Please design the foot of a steel desktop stapler. It must keep the stapler from sliding on or scratching a polished desk, and cover the body's raw lower edge.

Take the body's lower edge as z = 0 and the rear of its skirt as x = 0. The body is a hollow shell of 1.21 mm sheet, 151.3 x 35.8 mm outside, with corner radii of 6.9 mm at the rear and 17.4 mm at the nose. Its skirt is upright for the first 2.7 mm. Inside, the deck's underside is at z = 6.5.

At x = 127.9 on the centre line a 9 mm push button hangs down to z = −0.8. A fingertip must reach it from below, and it must never touch the desk.

The foot may stand out up to 2 mm round the body and 2.5 mm below it. It has to stay on when the stapler is picked up, and go on without tools or glue. 300,000 a year.

Grip and a soft touch on the desk call for a rubbery material, and the price of a separate fixing is best avoided. So this is one TPE moulding that holds itself on.

It is a tray with a 1.8 mm floor, which keeps the button 1 mm off the desk, and a 1.1 mm wall round the outside of the skirt. Inside runs a rib, 1.5 mm thick and 2.6 mm high, drawn 0.15 mm a side too large for the shell. Where the wall stands, the skirt is pinched between it and the rib.

Twenty-two small crush ribs stand along that rib and press 0.5 mm into the shell's space. They take up the scatter of a drawn shell, where a plain fit would be loose or too tight. Their tops taper, so that the body finds its way on.

A 14 mm opening lets a fingertip at the button. The outer rim rises and falls along the sides and runs out toward the nose. The outside has 1° of draft.

CAD program (FreeCAD, mm):

```python
"""Sole: the stapler's foot, with its underside at z = 0 and its rear at x = 0. The brief's datum lies at x = 1.1, z = 1.8."""

import math

import FreeCAD as App
import Part
from FreeCAD import Vector

BASE_T = 1.21
DRAFT = 1
LENGTH, WIDTH, REAR_R, NOSE_R = 153.5, 38, 8, 18.5
SOLE_T, SOLE_WALL = 1.8, 1.1
SOLE_RIM = [(-1, 6), (11, 6.2), (32, 5.1), (53, 6.1), (71, 4), (98, SOLE_T)]
GRIP_T, GRIP_H, GRIP_FIT, FINGER_HOLE = 1.5, 2.6, 0.15, 14  # rib inside the skirt, and opening under the push button
KNURL_R, KNURL_FIT, KNURL_PITCH, KNURLS = 0.75, 0.5, 12, 10  # crush ribs round it
DECK_Z = 9.5
ANVIL_X = 129


def plan(inset, z):
    """Outline of the foot, or a line so far inside it."""
    rear_y, nose_y = WIDTH / 2 - REAR_R, WIDTH / 2 - NOSE_R
    corners = [
        (REAR_R, REAR_R, -rear_y, 180),
        (NOSE_R, LENGTH - NOSE_R, -nose_y, 270),
        (NOSE_R, LENGTH - NOSE_R, nose_y, 0),
        (REAR_R, REAR_R, rear_y, 90),
    ]
    arcs = [
        Part.makeCircle(radius - inset, Vector(x, y, z), Vector(0, 0, 1), start, start + 90)
        for radius, x, y, start in corners
    ]
    edges = []
    for i, arc in enumerate(arcs):
        edges.append(Part.makeLine(arcs[i - 1].Vertexes[-1].Point, arc.Vertexes[0].Point))
        edges.append(arc)
    return Part.Wire(edges)


grip, inset = SOLE_WALL + BASE_T - GRIP_FIT, SOLE_WALL + BASE_T - KNURL_FIT + KNURL_R
knurl = Part.makeCone(KNURL_R, KNURL_R - 0.03, GRIP_H - 1).fuse(
    Part.makeCone(KNURL_R - 0.03, KNURL_R / 3, 1, Vector(0, 0, GRIP_H - 1))
)

body = Part.makeLoft([plan(0, 0), plan(DECK_Z * math.tan(math.radians(DRAFT)), DECK_Z)], True, True)
pocket_top = SOLE_WALL - DECK_Z * math.tan(math.radians(DRAFT / 2))
pocket = Part.makeLoft([plan(SOLE_WALL, SOLE_T), plan(pocket_top, SOLE_T + DECK_Z)], True, True)

# the rim waves, and runs out toward the nose
rim_points = [Vector(x, 0, z) for x, z in SOLE_RIM]
rim = Part.BSplineCurve()
rim.interpolate(Points=rim_points, InitialTangent=Vector(1, 0, 0), FinalTangent=Vector(1, 0, -0.03))
rim_frame = Part.makePolygon([
    rim_points[-1],
    Vector(LENGTH + 1, 0, SOLE_T),
    Vector(LENGTH + 1, 0, 2 * DECK_Z),
    Vector(SOLE_RIM[0][0], 0, 2 * DECK_Z),
    rim_points[0],
])
rim_face = Part.Face(Part.Wire([rim.toShape()] + rim_frame.Edges))
above_rim = [rim_face.extrude(Vector(0, side * WIDTH, 0)) for side in (-1, 1)]

rib = (
    Part.Face(plan(grip, SOLE_T))
    .extrude(Vector(0, 0, GRIP_H))
    .cut(Part.Face(plan(grip + GRIP_T, SOLE_T)).extrude(Vector(0, 0, GRIP_H)))
)

side_knurls = [
    knurl.translated(Vector(LENGTH / 2 + (i - (KNURLS - 1) / 2) * KNURL_PITCH, side * (WIDTH / 2 - inset), SOLE_T))
    for i in range(KNURLS)
    for side in (-1, 1)
]
# the one at the nose is turned to keep its seam inside the rib
end_knurls = [
    knurl.translated(Vector(inset, 0, SOLE_T)),
    knurl.rotated(Vector(0, 0, 0), Vector(0, 0, 1), 180).translated(Vector(LENGTH - inset, 0, SOLE_T)),
]

finger_hole = Part.makeCylinder(FINGER_HOLE / 2, DECK_Z, Vector(ANVIL_X, 0, 0))

result = (
    body.cut(pocket)
    .cut(above_rim)
    .removeSplitter()
    .multiFuse([rib] + side_knurls + end_knurls)
    .cut(finger_hole)
    .removeSplitter()
)
Part.show(result)
```
